Three bars tie the two skids of an underwater vehicle together. The skids are polyethylene plates 18 mm thick, 164 mm apart inside, with 12.5 mm holes for the bars' ends, and washers 2.5 mm thick and lock nuts 14.4 mm high go on outside them. One bar also has a gripper arm's holder welded to its middle, which can load it with 235 N downward and a twist of 76 N m, taken out at one end by a lever that is welded to the bar's body just inside the skid and has a 12 mm peg in the skid, 49 mm from the bar's axis; the bars lie low under the hull, where weight helps to keep the vehicle upright, and 360 are needed a year for sea water.

The twist sets the size. A 22 mm round bar sees 16 x 76,000 / (π x 22³) = 36 MPa in torsion and about 9 MPa in bending. That is low for 316 and leaves room for the weld's effects. All three bars are the same, so the shop turns one part.

Stainless steel suits the place: it welds, stands sea water, and its weight sits where the vehicle wants ballast.

The 164 mm body ends in square shoulders that set the distance between the skids and press on the soft polyethylene with a 21 mm face. M12 studs run 37 mm beyond them: 18 for the skid, 2.5 for the washer, 14.4 for the nut, and 2 to spare. The thread starts 2 mm inside the skid's outer face, so the nut can always tighten.

The model, in FreeCAD:

```python
"""Cross bar."""

import math
import FreeCAD as App
import Part
from FreeCAD import Vector

SKID_Y = 82
BAR_R = 11
BAR_STUD = 37


def corners(points):
    """The outline with its chamfers cut."""
    out = []
    for k, p in enumerate(points):
        if len(p) == 2:
            out.append(p)
            continue
        for q in (points[k - 1], points[(k + 1) % len(points)]):
            f = p[2] / math.dist(p[:2], q[:2])
            out.append((p[0] + f * (q[0] - p[0]), p[1] + f * (q[1] - p[1])))
    return out


def outline(points):
    points = [Vector(x, y, 0) for x, y in corners(points)]
    return Part.Face(Part.makePolygon(points + points[:1]))


BAR_END = SKID_Y + BAR_STUD
CROSS_BAR = [(-BAR_END, 0), (-BAR_END, 6, 1.2), (-SKID_Y, 6), (-SKID_Y, BAR_R, 0.5), (SKID_Y, BAR_R, 0.5), (SKID_Y, 6), (BAR_END, 6, 1.2), (BAR_END, 0)]

result = outline(CROSS_BAR).revolve(Vector(0, 0, 0), Vector(1, 0, 0), 360)
Part.show(result)
```
